- Holder for a guide roller that presses on the back of a mast, in a plastering machine's carriage. Four a machine, 1,200 a year.
- Datum: the roller's axis at its outboard end. Inboard and back are positive.
- Roller: 42 mm diameter, 28 mm wide, with a 1 mm shim at each end, on a fixed 15 mm axle.
- The mast's face is 21 mm in front of the axis.
- A toothed rack stands beside the roller, 35.3 mm inboard. Keep 2 mm clear of it.
- Two M10 jack screws push from behind and set the roller against the mast. Their axes are 37.3 mm inboard and 0.7 mm outboard; their ends stand 46.9 mm back. The holder is carried by them alone.
- A gear turns 30 mm above or below the axis, behind the rack.
- Load: 1.8 kN straight back.

The rack decides the shape. Only 7.3 mm lies between roller and rack, so after the shim and the clearance the inboard ear can be 4 mm thick. The outboard ear has room and gets 10 mm, with a set screw that locks the axle. The thin ear takes about 0.97 kN, which is 16 MPa on its bore.

I mill the fork from 6061-T6 plate. The axle's bore is reamed through both ears in one pass, so they line up.

Behind the roller the ears join a solid body, 59 mm wide and 30 mm deep, that reaches past the thin ear to cover both jack screws. Each screw enters a 10.1 mm blind seat, 14.1 mm deep, which keeps the fork from sliding off.

The height of 26 mm leaves 5.5 mm above and below the bore and stays well clear of the gear. The throat's corners have 5.5 mm radii, and a 1 mm chamfer leads the roller in.

The model, in CadQuery:

```python
"""Roller fork. Holds a rear roller beside the rack. It sits on the ends of two jack screws.
Drawn from the brief's datum, but with x outboard and y toward the mast, so both signs are the reverse of the brief's."""

import cadquery as cq

MAST_X = 322
MAST_W = 50
MAST_D = 80
WEB_Y = -186
SET_BOLT_XS = (314, 352)
SET_BOLT_L = 80
SET_BOLT_RESERVE = 2
ROLLER_D = 42
ROLLER_FLANGE_T = 4
BEARING_BORE = 15
ROLLER_Y = MAST_D / 2 + ROLLER_D / 2 + 0.1
ROLLER_REACH = MAST_W / 2 + 0.3 + ROLLER_FLANGE_T  # mast centre to the end of a roller
FORK_X, FORK_BACK, FORK_THROAT, FORK_NOSE, FORK_H = (-48, 11), -61, -31, 12, 26  # from the roller's outer end and the axle
FORK_EARS, FORK_R, FORK_LEAD_IN = ((-33, -29), (1, FORK_X[1])), 5.5, 1
FORK_SEAT_D, FORK_SEAT_L = 10.1, WEB_Y - SET_BOLT_RESERVE + SET_BOLT_L + ROLLER_Y - FORK_BACK
FORK_BOLTS = [x - MAST_X - ROLLER_REACH for x in SET_BOLT_XS]
FORK_AXLE_L = FORK_EARS[1][1] - FORK_EARS[0][0]

(x0, x1), ((a0, a1), (b0, b1)) = FORK_X, FORK_EARS

part = (
    cq.Workplane("XY")
    .polyline([(x0, FORK_BACK), (x1, FORK_BACK), (b1, FORK_NOSE), (b0, FORK_NOSE), (b0, FORK_THROAT), (a1, FORK_THROAT), (a1, FORK_NOSE), (a0, FORK_NOSE), (a0, FORK_THROAT), (x0, FORK_THROAT)])
    .close()
    .extrude(FORK_H / 2, both=True)
)
part = (
    part.edges("|Z")
    .edges(cq.selectors.BoxSelector((a0 - 1, FORK_THROAT - 1, -FORK_H), (b0 + 1, FORK_THROAT + 1, FORK_H)))
    .fillet(FORK_R)
)
part = (
    part.edges("|Z")
    .edges(cq.selectors.BoxSelector((a1 - 1, FORK_NOSE - 1, -FORK_H), (b0 + 1, FORK_NOSE + 1, FORK_H)))
    .chamfer(FORK_LEAD_IN)
)

axle = cq.Workplane("YZ", origin=(a0, 0, 0)).circle(BEARING_BORE / 2).extrude(FORK_AXLE_L)
pin = cq.Workplane("XY", origin=((b0 + b1) / 2, 0, 0)).circle(5 / 2).extrude(FORK_H / 2)
seats = (
    cq.Workplane("XZ", origin=(0, FORK_BACK, 0))
    .pushPoints([(x, 0) for x in FORK_BOLTS])
    .circle(FORK_SEAT_D / 2)
    .extrude(-FORK_SEAT_L)
)

result = part.cut(axle).cut(pin).cut(seats)
```
